Design the flat chassis that carries a 345 g quadcopter; 100 a year. Datum: its centre, nose to -y, millimetres.

- Motors below: 62 out on the diagonals, four M2 on a 12 circle, 45° off the arm, 4 shaft clip in the middle.
- Guards cap the arm ends: pockets 16.8 wide, end radius 9.7, narrowing to 13 at 16.5 inboard of the motor axis.
- M2 screws: boards (±12.75, ±12.75); body (32.5, 11), (32.5, -15), (-32.5, -11), (-32.5, 15) and (±12, ±27.5).
- Transmitter below: M2 at (7, 0) and (-14, 0); 2.5 W enters over 16 x 16 centred at (-3.5, 0).
- Wires pass at (0, 25), 14 wide; (-26.5, -5.5), 5 wide; (3, -20 to -23). A motor plug, 8.6 x 1.8, passes each arm 32 to 42 out.

In a drop each foot, 44 beyond its motor and 35 below, takes 139 N up and 42 N inward.

The foot load decides the plate. At the arm's neck, 12.9 mm wide between its fillets, it bends with about 6.9 N m. In 3 mm sheet that is 355 MPa; 2.5 mm would see 511 MPa, beyond the 503 MPa of 7075-T6. Aluminium also spreads the transmitter's 2.5 W, so the windows stay clear of its contact patch.

All features go straight through, so the plate is laser-cut, then drilled and tapped in a jig and anodised. Only the transmitter's two holes are threaded; the other screw holes are 2.4 mm clearance.

Each motor plug passes a 10 x 5.4 mm slot. The arm flares beside it, which leaves at least 14.5 mm of metal, more than at the neck. The pads are 16.4 mm wide, 0.2 mm a side inside the guards' pockets. Four body screws lie just outside the 63 mm wide centre, so lobes of 4.2 mm radius surround them. The other windows pass the looms and save mass.

The model, in build123d:

```python
"""Frame plate."""

import math
from build123d import *

M2 = 2
M2_CLEAR = 2.4
ARM_R = 62
ROTORS = [("front left", -45, -1), ("rear left", 45, 1), ("rear right", 135, -1), ("front right", 225, 1)]
FRAME_T = 3
FRAME_W, FRAME_L, FRAME_FILLET, WINDOW_FILLET = 63, 62, 2, 1.2
ARM_W, PAD_W, PAD_R, PAD_TAPER, PAD_BACK, PAD_HOLE = 12.6, 16.4, 9.5, -8, -16.5, 6
MOTOR_PCD, ROOT = 12, [(PAD_BACK, ARM_W / 2), (-22, 10.5), (-33, 13)]  # an arm flares round its lead slot, under the body ring
POSTS = [(32.5, 11), (32.5, -15), (-32.5, -11), (-32.5, 15)]
LOBE_R = 4.2
FOOT_X = 12
FOOT_Y = 27.5
STACK = 25.5  # the usual 25.5 x 25.5 M2 board pattern
LEAD_SLOT = (37, 10, 5.4)  # distance from the centre, length and width; it passes a motor's plug, and its leads bend down in it while the plug is drawn back
END_WINDOW = [(2.5, 8.5), (14.5, 22.5), (8.6, 24), (8, 27)]
FRAME_WINDOWS = {0: END_WINDOW, 180: END_WINDOW, 90: [(11, 17), (18, 28)], 270: [(4, 10), (18, 28)]}  # turn from the rear, and half an outline
TRANSMITTER_X = -3.5
TRANSMITTER_PITCH = 21
TRANSMITTER_SCREWS = [(TRANSMITTER_X + way * TRANSMITTER_PITCH / 2, 0) for way in (1, -1)]


def corners(x, y):
    return [(x, y), (-x, y), (-x, -y), (x, -y)]


def both_sides(half):
    """An outline from its +x half."""
    return [*half, *[(-x, y) for x, y in reversed(half)]]


def outline(points, radius=0):
    """A polygon with all its corners rounded by radius, or single ones by a third number."""
    flat = [p[:2] for p in points]
    anticlockwise = sum(a[0] * b[1] - b[0] * a[1] for a, b in zip(flat, [*flat[1:], flat[0]])) > 0
    with BuildSketch() as shape:
        Polygon(*(flat if anticlockwise else flat[::-1]), align=None)
        for x, y, r in ((*p, radius)[:3] for p in points):
            if r:
                fillet(shape.vertices().sort_by_distance((x, y, 0))[0], r)
    return shape.sketch


def octagon(width, length, corner):
    with BuildSketch() as shape:
        Rectangle(width, length)
        chamfer(shape.vertices(), corner)
    return shape.sketch


STACK_HOLES = corners(STACK / 2, STACK / 2)
MOTOR_HOLES = corners(MOTOR_PCD / 2 * math.cos(math.pi / 4), MOTOR_PCD / 2 * math.sin(math.pi / 4))
ARMS = [Rot(0, 0, angle) * Pos(ARM_R, 0) for _, angle, _ in ROTORS]


def arm_end(width, neck, radius):
    """The end of an arm, or the pocket for it in the cap, about the rotor's axis."""
    with BuildSketch() as end:
        with BuildSketch(mode=Mode.PRIVATE) as nose:
            Circle(radius)
            Rectangle(radius + 2, width, align=(Align.MIN, Align.CENTER), mode=Mode.INTERSECT)
        add(nose.sketch)
        add(outline([(PAD_BACK, -neck / 2), (PAD_TAPER, -width / 2), (0, -width / 2), (0, width / 2), (PAD_TAPER, width / 2), (PAD_BACK, neck / 2)]))
    return end.sketch


def motor_pad(grow=0):
    return arm_end(PAD_W + 2 * grow, ARM_W + 2 * grow, PAD_R + grow)


def frame_outline():
    with BuildSketch() as plan:
        add(octagon(FRAME_W, FRAME_L, ARM_W / 2))
        with Locations(*ARMS):
            Rectangle(ARM_R, ARM_W, align=(Align.MAX, Align.CENTER))
            add([motor_pad(), outline([*ROOT, *[(x, -y) for x, y in reversed(ROOT)]])])
        with Locations(*POSTS):
            Circle(LOBE_R)
        fillet(plan.vertices(), FRAME_FILLET)
    return plan.sketch


def frame_windows():
    with BuildSketch() as windows:
        for turn, half in FRAME_WINDOWS.items():
            add(outline(both_sides(half), WINDOW_FILLET), rotation=turn)
        with PolarLocations(LEAD_SLOT[0], 4, start_angle=45):
            RectangleRounded(*LEAD_SLOT[1:], FRAME_FILLET)
        with Locations(*ARMS):
            Circle(PAD_HOLE / 2)
    return windows.sketch


def frame_holes():
    motors = [tuple((arm * Pos(*hole)).position)[:2] for arm in ARMS for hole in MOTOR_HOLES]
    return [*STACK_HOLES, *POSTS, *corners(FOOT_X, FOOT_Y), *motors]


with BuildPart() as plate:
    with BuildSketch():
        add(frame_outline())
        add(frame_windows(), mode=Mode.SUBTRACT)
        with Locations(*frame_holes()):
            Circle(M2_CLEAR / 2, mode=Mode.SUBTRACT)
        with Locations(*TRANSMITTER_SCREWS):
            Circle(M2 / 2, mode=Mode.SUBTRACT)
    extrude(amount=FRAME_T)

result = plate.part
```
